Until an installer fits a cable gland, the M16 × 1.5 entry of a motor's terminal box has to be closed against hosed water. The threaded wall is 7 mm thick with a flat outer face. A rubber ring, 16 × 20 mm and 1 mm thick, goes under the plug and is to be squeezed to 0.8 mm. Nobody should be able to unscrew the plug while the box's lid is on; with the lid off, there is 19 mm between the wall's inner face and the nearest terminals. The plug must not feed a flame. Yearly quantity: 20,000.

To stop removal from outside, the cap is smooth and only 1.5 mm high, with nothing to grip. The drive is on the inner end: a hexagon 12 mm across flats and 5 mm long, turned by an open spanner when the lid is off. Its corners measure just under 13.9 mm, so it passes through the thread.

The threaded part is 8 mm long. Less the squeezed ring it reaches 7.2 mm, right through the wall, so the whole hexagon stands free inside. The cap is 20 mm across and covers the ring.

Flame-retardant PA6 is injection moulded. Two splits form thread and hexagon, and a pin from the inner end hollows the plug from 8.5 mm wide with 1° of draft. Solid, a 16 mm plug would sink and warp at the thread. The closed end remains 3 mm thick.

The part in FreeCAD (millimetres):

```python
"""Entry plug. A thin, smooth cap outside; with the lid off, an open spanner turns it by the hexagon on its inner end."""

import FreeCAD as App
import Part
from FreeCAD import Vector
from math import cos, radians, sin, tan

DRAFT = 2
ENTRY_D = 16
PLUG_D, PLUG_HEAD = 20, 1.5
PLUG_L = 8
PLUG_HEX = 12
PLUG_HEX_L = 5


def turned(*profile, rounds=()):
    """A solid of revolution about z from (r, z) corners; rounds are (corner, radius)."""
    points = [Vector(r, 0, z) for r, z in profile]
    ends = [(p, p) for p in points]
    arcs = {}
    for corner, radius in rounds:
        p = points[corner]
        before = (points[corner - 1] - p).normalize()
        after = (points[(corner + 1) % len(points)] - p).normalize()
        inward = (before + after).normalize()
        half_angle = before.getAngle(after) / 2
        setback = radius / tan(half_angle)
        start, end = p + before * setback, p + after * setback
        middle = p + inward * (radius / sin(half_angle) - radius)
        arcs[corner] = Part.Arc(start, middle, end).toShape()
        ends[corner] = (start, end)
    edges = []
    for i in range(len(points)):
        edges.append(Part.makeLine(ends[i - 1][1], ends[i][0]))
        if i in arcs:
            edges.append(arcs[i])
    return Part.Face(Part.Wire(edges)).revolve(Vector(0, 0, 0), Vector(0, 0, 1), 360)


def cored(d, length, angle=DRAFT):
    """The room of a core pin, d across at z = 0 and wider above."""
    return Part.makeCone(d / 2, d / 2 + length * tan(radians(angle)), length)


def hexagon(across, z):
    """A hexagonal wire at height z, across its flats, with a corner on +x."""
    r = across / 2 / cos(radians(30))
    corners = [Vector(r * cos(radians(a)), r * sin(radians(a)), z) for a in range(0, 360, 60)]
    return Part.makePolygon(corners + corners[:1])


plug = turned((0, PLUG_HEAD), (PLUG_D / 2 - 3, PLUG_HEAD), (PLUG_D / 2 - 0.1, 0.8), (PLUG_D / 2, 0), (ENTRY_D / 2, 0),
              (ENTRY_D / 2, -PLUG_L), (0, -PLUG_L), rounds=[(1, 10)])
spanner_hex = Part.makeLoft([hexagon(PLUG_HEX, -PLUG_L),
                             hexagon(PLUG_HEX - 2 * PLUG_HEX_L * tan(radians(1)), -PLUG_L - PLUG_HEX_L)], True, True)
plug = plug.fuse(spanner_hex).removeSplitter()

core = cored(PLUG_HEX - 3.5, PLUG_L + PLUG_HEX_L, 1)
core.Placement = App.Placement(Vector(0, 0, -PLUG_HEAD), App.Rotation(Vector(1, 0, 0), 180))
plug = plug.cut(core)

result = plug
Part.show(result)
```
